A walking toy's legs are driven by cranks. This pin joins an arm to its crank gear. A child pushes it in, and must be able to pull it out again.

Datum: the boss on the gear, with depths into the gear, in mm.
- Hole: 3.2 at the mouth, narrowing to 3.02 at 8.5 deep. There it steps out to 3.7 and stays free to 11.4.
- Arm: 3 thick outside the boss, with a 4.6 bore. It turns all the way round on the pin and must neither bind nor come off.
- Load: 10 N sideways on the arm when the toy is stalled.
- Room: 13 outward from the boss, and 9 across, centred on the pin's axis.
- No grease, no tools, small fingers.

Eight go in each toy: 800,000 a year.

The step in the hole invites a snap. The shank follows the hole's taper with 0.05 mm of clearance and ends in two prongs, whose barbs spring out behind the step by about 0.3 mm. The backs of the barbs slope at 40° to the axis. Dry ABS on the gear's ABS has a friction of about 0.6 to 0.78, and at 0.6 a slope locks above 90° - arctan 0.6 = 59°: with backs at 62°, a child's pull may not free the pin. Each prong takes about 2 N to press in, so the pull is 2 x 2 x (0.6 + 0.84) / (1 - 0.6 x 0.84) = 12 N, or 19 N at a friction of 0.78. The barbs are 1.6 mm long and end 10.1 deep, inside the free part of the hole. That leaves their fronts a slope of 25°, and the pin goes in with 2 x 2 x (0.6 + 0.47) / (1 - 0.6 x 0.47) = 6 N, or 8 N at 0.78.

Outside, a 4.4 mm journal gives the arm 0.2 mm of play. It is 3.2 mm long, 0.2 more than the arm. An 8 mm collar keeps the arm on, and a flat grip, 7.2 x 6 x 2 mm, gives fingers a hold. The pin stands out 11.4 mm.

The 10 N acts 1.6 mm above the boss: 10 x 1.6 / 3.07 = 5.2 N/mm² in the 3.15 mm shank. The slot between the prongs starts only 3 mm down, so the root is solid.

ABS has the spring for the prongs. The pin is moulded lying down, which frees barbs, collar and grip without slides.

The model, in build123d:

```python
"""Crank pin."""

from math import radians, tan
from build123d import *

SLIP = 0.05
END_PLAY = 0.1
LEAD = 0.3
EDGE_R = 0.4  # on edges that a hand meets
DRAFT = 1
FINE_DRAFT = 0.6
BARB = 0.36
BARB_L = 1.6
BARB_RAMP = 40  # from the axis to a barb's back, so that a child's pull frees it
PRONG_T = 1.05
PRONG_W = 1.5
LAYER_1, BLADE_T, EYE_HUB = 7, 2, 1  # where the arm's blade starts, from the gear's middle (as is CRANK_STEP); its thickness; and the hub on its eye toward the gear
PAD_TOP = LAYER_1 - EYE_HUB - END_PLAY
JOURNAL_D = 4.4
COLLAR_D = 8
CRANK_COLLAR_T = 2.2
TAB_W, TAB_L, TAB_T, TAB_R = 7.2, 6, 2, 2.2
PIN_HOLE = 3.2
CRANK_STEP = -2.6
CRANK_PRONG = 5.5


def turned(*profile):
    """A round body from its (radius, z) outline."""
    with BuildPart() as body:
        with BuildSketch(Plane.XZ):
            Polygon(*profile, align=None)
        revolve(axis=Axis.Z)
    return body.part


def slope(depth, draft=FINE_DRAFT):
    return abs(depth) * tan(radians(draft))


def split_shank(d, length, prong, draft=FINE_DRAFT):
    """A shank along z, d across at its root. Its two prongs spring out along x, with their barbs beyond this length."""
    r, crest, tip = d / 2 - slope(length, draft), length + (BARB + 0.03) / tan(radians(BARB_RAMP)), length + BARB_L
    with BuildPart() as shank:
        add(boss(d, 0, length, draft))
        for way in (1, -1):
            with BuildPart(mode=Mode.PRIVATE) as barb:
                with Locations((way * BARB, 0)):
                    add(turned((0, length), (r - BARB - 0.03, length), (r, crest), (r, crest + LEAD), (r - BARB - 0.03, tip), (0, tip)))
                split(bisect_by=Plane.YZ, keep=Keep.TOP if way > 0 else Keep.BOTTOM)
            add(barb.part)
        with BuildSketch(Plane.XZ):
            with Locations((0, tip)):
                SlotOverall(2 * (prong + BARB_L), 2 * (r - PRONG_T), rotation=90)
        extrude(amount=d, both=True, mode=Mode.SUBTRACT)
        # Flats take off the prongs' thin edges.
        with Locations((0, 0, length - prong + r - PRONG_T)):
            with GridLocations(0, PRONG_W + d, 1, 2):
                Box(2 * d, d, tip, align=(Align.CENTER, Align.CENTER, Align.MIN), mode=Mode.SUBTRACT)
    return shank.part


def boss(d, root, tip, draft=DRAFT):
    """A drafted boss, d across at its root."""
    return turned((0, root), (d / 2, root), (d / 2 - slope(tip - root, draft), tip), (0, tip))


shank = PAD_TOP - CRANK_STEP
prong = CRANK_PRONG
journal = EYE_HUB + BLADE_T + 2 * END_PLAY
collar = CRANK_COLLAR_T

rim, top = COLLAR_D / 2, journal + collar
with BuildPart() as pin:
    with BuildSketch() as grip:
        with Locations((journal + collar / 2, 0)):
            Rectangle(TAB_L + collar / 2, TAB_W, align=(Align.MIN, Align.CENTER))
        fillet(grip.vertices().group_by(Axis.X)[-1], TAB_R)
    extrude(amount=TAB_T / 2, both=True)
    fillet(pin.edges().filter_by(Plane.XY).filter_by_position(Axis.X, top, top + 2 * TAB_L), EDGE_R)
    with BuildSketch():
        Polygon((0, 0), (0, JOURNAL_D / 2), (journal, JOURNAL_D / 2), (journal + slope(rim, DRAFT), rim),
                (top - LEAD - EDGE_R, rim), (top - LEAD, rim - EDGE_R), (top, 0), align=None)
    revolve(axis=Axis.X)
    with Locations(Plane((0, 0, 0), x_dir=(0, 1, 0), z_dir=(-1, 0, 0))):
        add(split_shank(PIN_HOLE - SLIP, shank, prong))

result = pin.part
```
